- Mounts a 48 V power supply on the wiring tray of a bench machine, so that it can be unscrewed from above once the machine is built.
- Datum: the supply's centre, x across and y along it.
- The supply weighs 0.76 kg and measures 115 x 215 mm. Its only fixings are four M4 threads in its floor, at x ±25 and y ±75. A screw may enter by 3 mm at most.
- The tray below is flat 5 mm aluminium, and can be tapped M4 anywhere.
- A guideway bed hangs above and hides everything within x ±61. Beyond that the base opens upward.
- Indoor air, no load but the supply's weight; 200 a year.

The supply's threads face the tray, where no key reaches them after assembly. A plate between the two solves this: the supply is screwed to it on the bench, and the plate is then screwed down from above.

It is laser-cut from 5 mm 5052-H32, 160 x 172 mm, and needs no bend. Its tray screws stand at x ±72, which is 11 mm outside the bed's edge and 14.5 mm from the supply's side, so a key comes straight down on them.

The supply's four holes are countersunk from below. The heads lie flush, so the plate sits flat on the tray. An M4 x 8 countersunk screw through 5 mm of plate enters the supply by exactly the 3 mm allowed.

CAD program (CadQuery, mm):

```python
"""Supply carrier. The motor supply is screwed to it from below, and it to the tray from above."""

import cadquery as cq

CLEARANCE = {3: 3.4, 4: 4.5, 5: 5.5, 6: 6.6, 8: 9}
SUNK_HEAD = 2.24
TRAY_T = 5
SUPPLY_HOLES = (25, 75)
CARRIER_SIZE, CARRIER_T, CARRIER_HOLES = (160, 172), TRAY_T, (72, 75)


def countersunk(body, half_x, half_y, size):
    """For ISO 10642 heads."""
    return (
        body.faces("<Z")
        .workplane(origin=(0, 0, 0))
        .rarray(2 * half_x, 2 * half_y, 2, 2)
        .cskHole(CLEARANCE[size], SUNK_HEAD * size, 90)
    )


part = (
    cq.Workplane("XY")
    .box(*CARRIER_SIZE, CARRIER_T, centered=(True, True, False))
    .edges("|Z")
    .fillet(5)
    .faces(">Z")
    .workplane(origin=(0, 0, 0))
    .rarray(2 * CARRIER_HOLES[0], 2 * CARRIER_HOLES[1], 2, 2)
    .hole(CLEARANCE[4])
)
part = countersunk(part, *SUPPLY_HOLES, 4)

result = part
```
